On a wearable hand extension, a padded band over the wrist hangs from a mount on each side. This fastener joins one mount to its forearm rail, beside two small dowels. Taking the rail's outer face as datum, the rail is 4 mm thick and the 3 mm mount lies against its inner face; both have a reamed 6 mm hole, and the sheet for each is gauged to within 0.1 mm of its size. The wrist passes just inside the mount, so nothing may stand out there, while the outside is free. Blows on the back of the extension and the unit's own weight put up to 30 N across the joint. It is in plain view beside clear parts and is never taken apart. The year's need is 40.

Since the joint is permanent and on show, a clear acrylic stud cemented through both parts does the work. It is turned from rod, shank first, and parted off at the head.

The shank is 5.9 mm, which leaves 0.1 mm for cement in the reamed holes. It is 6.7 mm long, 0.3 mm less than the nominal thickness of rail and mount together. Where both sheets are 0.1 mm thin they make only 6.8 mm, and a 7 mm shank would stand 0.2 mm out on the wrist's side, where nothing may. This one still ends 0.1 mm inside the hole. In shear, 30 N on 27 mm² is about 1 MPa, even if the dowels take nothing.

A head of 10 mm seats on the rail's outer face and sets the depth as the stud is pushed home. It is 5 mm high. Chamfers of 0.3 mm lead the shank in and take the sharp edge off the head.

The part in build123d (millimetres):

```python
"""Band stud."""

from build123d import *

SHEET = 3  # cast acrylic of the mount
PIN_PLAY = 0.1  # off each pin and peg
LEAD_IN = 0.3  # chamfer on pins, rods and holes
RAIL_T = 4
STUD_D = 6
STUD_HEAD = 10
STUD_HEAD_H = 5
STUD_SHORT = 0.3  # of the sheets' nominal thickness, as each may be 0.1 thin


def corners(sketch, *points):
    """The sketch's vertices at these points."""
    return [sketch.vertices().sort_by_distance((*point, 0))[0] for point in points]


shank = RAIL_T + SHEET - STUD_SHORT
with BuildPart() as stud:
    with BuildSketch(Plane.XZ) as profile:
        Rectangle(STUD_HEAD / 2, STUD_HEAD_H, align=Align.MIN)
        Rectangle((STUD_D - PIN_PLAY) / 2, shank, align=(Align.MIN, Align.MAX))
        chamfer(corners(profile, (STUD_HEAD / 2, STUD_HEAD_H), (STUD_D / 2, -shank)), LEAD_IN)
    revolve(axis=Axis.Z)

result = stud.part
```
